The push key that restarts a robotic mower after a stop. Datum: x behind the drive axle, y from the centre line, z above the lawn, mm.

- It sits on a console: x 200 to 274.5, y ±31, top at z 217.
- Two guide slots at (220, ±19), z 206 to 222, are 6.6 wide in x and 9.6 long in y, slightly wider at the top.
- A return spring at (220, 0), 10 inside and 11.4 outside, stands on the console, 10 high at rest. It pushes with 3 N, 5 N when pressed. A 9.6 hole lies under it.
- Stroke 4, stopped by the guides' tops.
- Two ring magnets, 10 across and 3 thick, are screwed on under the guides at z 206 with 2.9 screws. Sensors below read them.
- Recess: x from 193, y ±37.5, floor z 198. The stop key begins at x 243.5.
- Gloved fingers, sun, rain. 20,000 a year.

Sun and a visible face point to ASA, injection moulded with 2 mm walls. The cap is 73 mm wide, so a gloved hand finds it, and it ends 1 mm short of the stop key. A scoop 8 mm deep in its front edge gives the finger a place.

Two posts, 6.3 mm at their ends, run in the guide slots. Ribs on them land on the guides' tops after 4 mm, so the stop lies close to the guides and not at the cap's thin rim. The ring magnets go on from below once the key is on the console, and before the console goes into its recess, whose floor leaves only 5 mm under them. At 10 mm they can't pass the 6.6 mm slots, so they also keep the key from being pulled out.

A hollow stem of 8.6 mm centres the spring, which bears on a shoulder at z 227. The rear wall is cut away over the console up to z 222.3, which is 0.3 mm into the rear ledge and leaves that 1.7 mm thick. For a straight push z 221.5 would do, with 0.5 mm left at full stroke. But pushed at one end, the key rocks in the long slots about the far magnet's edge. While the near rib sinks 4 mm, the rear wall's edge sinks about 4.8 mm at the console's side, so with the lower cut it would land there some 0.3 mm too early. The higher cut leaves about 0.5 mm, and 0.3 mm when a push on a rear corner also takes up the guides' play. Just in front of the cut, where the ledge's underside is at z 222, about 0.2 and 0.1 mm are left.

The model, in CadQuery:

```python
"""Start key."""

import math
import cadquery as cq

DRAFT = 1
PIN_DRAFT = 0.6
ROOT = 0.8
SMALL = 2.9
PILOT = 0.79
KEY_FLOOR_Z = 198
CONSOLE_Y = 31
CONSOLE_Z = 217
START_X = 220
KEY_GUIDE_Y = 19
KEY_TRAVEL = 4
KEY_GUIDE_D = 6.3
KEY_GUIDE_TOP = 222
KEY_GUIDE_END = 206
KEY_STEM_D = 8.6
KEY_SEAT = 227
KEY_SPRING = dict(wire=0.7, outer=11.4, active_coils=3, free_length=15, fitted_length=KEY_SEAT - CONSOLE_Z)
START_KEY = [(195, 209, 6), (199, 234, 2.5), (228, 234, 2.5), (232, 224, 1), (242, 224, 2.5), (242.5, 209, 6)]  # from the side: x, z, radius; at the ends, that of the corners in plan
START_SCOOP = (211, 23, 226)
STOP_KEY = [(243.5, 215, 6), (241, 225, 3), (249, 232.5, 4), (262, 231.5, 50), (275, 225.5, 6), (281, 219, 3), (279.5, 215, 13)]
KEY_Y = 36.5
KEY_DRAFT = 4
KEY_WALL = 2
KEY_BLEND = 1.5
DIAL_TOP = 233


def lean(height, angle=DRAFT):
    return abs(height) * math.tan(math.radians(angle))


def oblong(x0, x1, half, radius=0):
    sketch = cq.Sketch().push([((x0 + x1) / 2, 0)]).rect(x1 - x0, 2 * half).reset()
    return sketch.vertices().fillet(radius).reset() if radius else sketch


def tapered(sketch, root, tip, angle=DRAFT):
    """The sketch at the height root, drawn to tip with draft."""
    plane = cq.Plane(origin=(0, 0, root), xDir=(1, 0, 0), normal=(0, 0, tip - root))
    return cq.Workplane(plane).placeSketch(sketch).extrude(abs(tip - root), taper=angle)


def cone(d, root, tip, angle=DRAFT):
    """Along z with draft, d across at its tip."""
    solid = cq.Solid.makeCone(
        d / 2 + lean(tip - root, angle), d / 2, abs(tip - root), cq.Vector(0, 0, root), cq.Vector(0, 0, tip - root)
    )
    return cq.Workplane(obj=solid)


def pilot_hole(screw, mouth, floor):
    return cone(screw * PILOT - 2 * lean(floor - mouth, PIN_DRAFT), mouth, floor, PIN_DRAFT)


def creases(body, base, hollow=None):
    """Its sharp edges, without those round the open end at the height base;
    hollow picks the inside corners, or the others."""
    solid = body.solids().val()
    edges = []
    for edge in solid.Edges():
        middle = edge.positionAt(0.5)
        if abs(middle.z - base) <= 0.1:
            continue
        faces = list(edge.ancestors(solid, "Face"))
        a, b = faces[0].normalAt(middle), faces[-1].normalAt(middle)
        if math.degrees(a.getAngle(b)) <= 3:
            continue
        # a step out of one face and into the other stays in the solid only at an inside corner
        if hollow is None or solid.isInside(middle + (a - b) * 0.01) == hollow:
            edges.append(edge)
    return edges


def key_form(side, depth):
    """A key's plan drawn up with draft and cut to its side view."""
    (front, bottom, plan_r), *corners, (back, _, _) = side
    crest = max(z for _, z, _ in side)
    half = KEY_Y + 1

    top_view = oblong(front + depth, back - depth, KEY_Y - depth, plan_r - depth)

    points = [(front - 1, bottom - 9), *(corner[:2] for corner in corners), (back + 1, bottom - 9)]
    side_view = cq.Face.makeFromWires(cq.Wire.makePolygon([cq.Vector(x, -half, z) for x, z in points], close=True))
    for x, z, radius in corners:
        spot = cq.Vector(x, -half, z)
        vertex = min(side_view.Vertices(), key=lambda v: (v.Center() - spot).Length)
        side_view = side_view.fillet2D(max(radius, 1.6 * depth) if radius > depth else radius, [vertex])  # inside, at least half the wall is left of it
    side_wire = side_view.outerWire()

    front_view = (
        cq.Workplane("YZ", origin=(front - 1, 0, 0))
        .polyline([
            (-KEY_Y - 3, bottom - 9), (KEY_Y + 3, bottom - 9), (KEY_Y + 3, crest - 8),
            (KEY_Y - 8, crest + 3), (8 - KEY_Y, crest + 3), (-KEY_Y - 3, crest - 8),
        ])
        .close()
    )  # its ends are bevelled

    if depth:
        side_wire = side_wire.offset2D(-depth, "intersection")[0]
        front_view = front_view.offset2D(-depth, "intersection")

    across = cq.Solid.extrudeLinear(side_wire, [], cq.Vector(0, 2 * half, 0))
    return (
        tapered(top_view, bottom, DIAL_TOP + 5, KEY_DRAFT)
        .intersect(cq.Workplane(obj=across))
        .intersect(front_view.extrude(back - front + 2))
    )


def finger_scoop(depth):
    back, half, floor = START_SCOOP
    plan = oblong(START_KEY[0][0] - 20 - depth, back + 2 + depth, half + 2 + depth, 6 + depth)
    return tapered(plan, DIAL_TOP + 2, floor - depth, 22)


outside, inside, middle = (key_form(START_KEY, depth).cut(finger_scoop(depth)) for depth in (0, KEY_WALL, KEY_WALL / 2))
bottom = START_KEY[0][1]
top, under, seam = DIAL_TOP + 2, max(z for _, z, _ in START_KEY) - KEY_WALL - 1.5, (START_KEY[-1][0] + STOP_KEY[0][0]) / 2

cap = outside.newObject(creases(outside, bottom)).fillet(KEY_BLEND)
cap = cap.cut(inside.newObject(creases(inside, bottom, False)).fillet(ROOT))
cap = cap.cut(tapered(oblong(seam - 9, seam + 9, CONSOLE_Y + 0.8), KEY_FLOOR_Z, CONSOLE_Z + KEY_TRAVEL + 1.3))  # clears the console even when the key rocks

post = cone(KEY_GUIDE_D, top, KEY_GUIDE_END, PIN_DRAFT).union(
    tapered(oblong(-5.3, 5.3, 0.8), top, KEY_GUIDE_TOP + KEY_TRAVEL, PIN_DRAFT)
)  # its ribs stop the key
key_spots = [(START_X, -KEY_GUIDE_Y, 0), (START_X, KEY_GUIDE_Y, 0)]
roots = [post.translate(spot) for spot in key_spots] + [cone(KEY_SPRING["outer"], top, KEY_SEAT).translate((START_X, 0, 0))]
room = middle.union(tapered(oblong(START_X - 9, START_X + 9, KEY_GUIDE_Y + 7), bottom + 1, KEY_FLOOR_Z, 0))
for root in roots:
    cap = cap.union(root.intersect(room))

for spot in key_spots:
    cap = cap.cut(pilot_hole(SMALL, KEY_GUIDE_END, under).translate(spot))

cap = cap.union(cone(KEY_STEM_D, KEY_SEAT, KEY_GUIDE_END, PIN_DRAFT).translate((START_X, 0, 0)))
cap = cap.cut(cone(KEY_STEM_D - 2 * KEY_WALL, KEY_GUIDE_END, under, PIN_DRAFT).translate((START_X, 0, 0)))

result = cap
```
